The floor track of a robot cell arrives in three sections, which are joined on site. This part ties one beam to the next.

- The beams are hollow sections 100 mm wide and 220 high, with 6 mm walls and 6 mm inside corners. They meet end to end with a 2 mm gap.
- Measured from the middle of the joint and the beams' mid-height, the outer side wall has 11 mm holes 33 mm to each side, at 74 mm above and 34 mm below.
- Sheet covers lie on the outer faces from 83 mm above mid-height upward.
- Once the beams meet, nobody can reach inside them.
- A crash into the end stop may put up to 21 kN on the joint, along the track.
- The surroundings are dusty but dry.
- 800 are needed a year.

A plate outside the beams would run under the covers, so this one lies inside, against the wall. No nut can be held there once the joint is closed. The plate therefore carries the threads itself: four M10 right through, on 66 by 108 mm, for screws put in from outside.

The thread sets the thickness. At 12 mm it gives eight turns of M10. Strength does not decide it: across two threads, (140 − 20) × 12 = 1,440 mm² carries 21 kN at 15 MPa.

The outline is 110 by 140 mm with 6 mm corners. It stays on the flat of the beam's wall, clear of the rounded inside corners, and slides in from the open end. Laser-cut S235 needs only tapping and paint.

The part in build123d (millimetres):

```python
"""Fishplate. x runs along the track from the middle of the joint; y = 0 lies 20 mm above the beams' mid-height. The face at z = 12 meets the wall."""

import math
from typing import NamedTuple
from build123d import *

LEAD = 0.6  # lead-in chamfer
G3_8 = 16.662
PITCH = {3: 0.5, 4: 0.7, 5: 0.8, 6: 1, 8: 1.25, 10: 1.5, 12: 1.75, 16: 2, G3_8: 1.337, 20: 1.5, 50: 3}
DRILL_POINT = 140
WAYS = {"+X": (1, 0, 0), "-X": (-1, 0, 0), "+Y": (0, 1, 0), "-Y": (0, -1, 0), "+Z": (0, 0, 1), "-Z": (0, 0, -1)}


def sign(out):
    return 1 if out[0] == "+" else -1


def point(out, level, spot=(0, 0)):
    """The point at that level along an axis; spot is its other two coordinates, in the order x, y, z."""
    u, v = spot
    return Vector({"X": (level, u, v), "Y": (u, level, v), "Z": (u, v, level)}[out[1]])


def facing(out, level, spot=(0, 0), turn=0):
    """A place whose z looks along out."""
    return Plane(point(out, level, spot), WAYS["+Y" if out[1] == "X" else "+X"], WAYS[out]).location * Rot(0, 0, turn)


def polar(radius, angle, about=(0, 0)):
    return about[0] + radius * math.cos(math.radians(angle)), about[1] + radius * math.sin(math.radians(angle))


def grid(us, vs):
    return [(u, v) for u in us for v in vs]


def pair(spacing, middle=0):
    return middle - spacing / 2, middle + spacing / 2


def disc(d, about=(0, 0)):
    return [(*about, d / 2)]


def outline(circles, out="+Z", level=0):
    """The face that a band wraps, led anticlockwise round circles (u, v, radius); a negative radius is a hollow."""
    if len(circles) == 1:
        return Face(Wire.make_circle(circles[0][2], Plane(point(out, level, circles[0][:2]), z_dir=WAYS[out])))
    after = circles[1:] + circles[:1]
    normals = [math.degrees(math.atan2(b[1] - a[1], b[0] - a[0]) - math.acos((a[2] - b[2]) / math.dist(a[:2], b[:2])))
               for a, b in zip(circles, after)]
    edges = []
    for k, (a, b) in enumerate(zip(circles, after)):
        first, last = normals[k - 1], normals[k]
        if a[2]:
            sweep = (last - first) % 360 - (360 if a[2] < 0 else 0)
            edges.append(Edge.make_three_point_arc(*(point(out, level, polar(a[2], first + sweep * f, a)) for f in (0, 0.5, 1))))
        edges.append(Edge.make_line(point(out, level, polar(a[2], last, a)), point(out, level, polar(b[2], last, b))))
    return Face(Wire(edges))


def polygon(corners, out="+Z", level=0):
    return Face(Wire.make_polygon([point(out, level, corner) for corner in corners]))


def prism(circles, out, start, end):
    return Solid.extrude(outline(circles, out, start), point(out, end - start))


def rod(d, out, start, end, about=(0, 0)):
    return prism(disc(d, about), out, start, end)


class Holes(NamedTuple):
    """Like holes in a face that looks along out. A tapped hole has the thread's size as d."""
    name: str
    out: str
    level: float
    spots: list
    d: float
    depth: float
    thread: float = 0
    through: bool = True
    sink: tuple = (0, 0)  # a counterbore's diameter and depth
    reamed: bool = False
    flat: bool = False  # sunk with a counterbore alone

    @property
    def drill(self):
        return round(self.d - PITCH[self.d] + 0.001, 1) if self.thread else self.d

    def cutter(self):
        r, (sink_d, sink) = self.drill / 2, self.sink
        tip = 0 if self.through or self.flat else r / math.tan(math.radians(DRILL_POINT / 2))
        corners = [(0, 0), *([(sink_d / 2, 0), (sink_d / 2, -sink)] if sink else []), (self.d / 2, -sink)]
        if 0 < self.thread < self.depth:
            corners += [(self.d / 2, -self.thread), (r, -self.thread), (r, -self.depth)]
        else:
            corners += [(self.d / 2, -self.depth)]
        return Solid.revolve(polygon(corners + [(0, -self.depth - tip)], "-Y"), 360, Axis.Z)

    def solids(self):
        cutter = self.cutter()
        return [facing(self.out, self.level, spot) * cutter for spot in self.spots]

    def seats(self):
        """Where the heads of screws bear."""
        return [facing(self.out, self.level - sign(self.out) * self.sink[1], spot) for spot in self.spots]

    def threads(self):
        return [{"male": False, "d": self.d, "pitch": PITCH[self.d], "from": list(point(self.out, self.level, spot)),
                 "to": list(point(self.out, self.level - sign(self.out) * self.thread, spot))} for spot in self.spots]


class Pocket(NamedTuple):
    """A milled floor at level that looks along out, with all cleared within its outline up to rise above it."""
    name: str
    out: str
    level: float
    circles: list
    rise: float
    band: float = 0  # how far in from the outline there is metal, if not all the way
    mouth: float = 0  # a fit: the height of its lead-in above the floor
    spigot: float = 0  # the diameter that is left standing in the middle; with a mouth, that is the fit

    def solids(self):
        if not self.mouth:
            span = self.out, self.level, self.level + sign(self.out) * self.rise
            room = prism(self.circles, *span)
            return [room.cut(rod(self.spigot, *span, self.circles[0][:2])) if self.spigot else room]
        u, v, r = self.circles[0]
        wall, far, lean = (self.spigot / 2, r, -2 * LEAD) if self.spigot else (r, 0, 2 * LEAD)
        half = [(far, 0), (wall, 0), (wall, self.mouth - LEAD), (wall + lean, self.mouth + LEAD), (far, self.mouth + LEAD)]
        return [facing(self.out, self.level, (u, v)) * Solid.revolve(polygon(half, "-Y"), 360, Axis.Z)]


def tapped(name, out, level, spots, size, length, through=False):
    return Holes(name, out, level, spots, size, length + (0 if through else 3 * PITCH[size]), length, through)


def machine(*features):
    """Cuts the pockets side by side, then all holes, in the part that is being built."""
    for side in (*WAYS, None):
        if cutters := [solid for f in features if (f.out if isinstance(f, Pocket) else None) == side for solid in f.solids()]:
            add(cutters, mode=Mode.SUBTRACT)


FISHPLATE = (110, 140)
FISHPLATE_T = 12
FISHPLATE_PITCH = (66, 108)
FISHPLATE_THREADS = tapped("beams", "+Z", FISHPLATE_T, grid(*map(pair, FISHPLATE_PITCH)), 10, FISHPLATE_T, through=True)

with BuildPart() as plate:
    with BuildSketch():
        RectangleRounded(*FISHPLATE, 6)
    extrude(amount=FISHPLATE_T)
    machine(FISHPLATE_THREADS)

result = plate.part
```
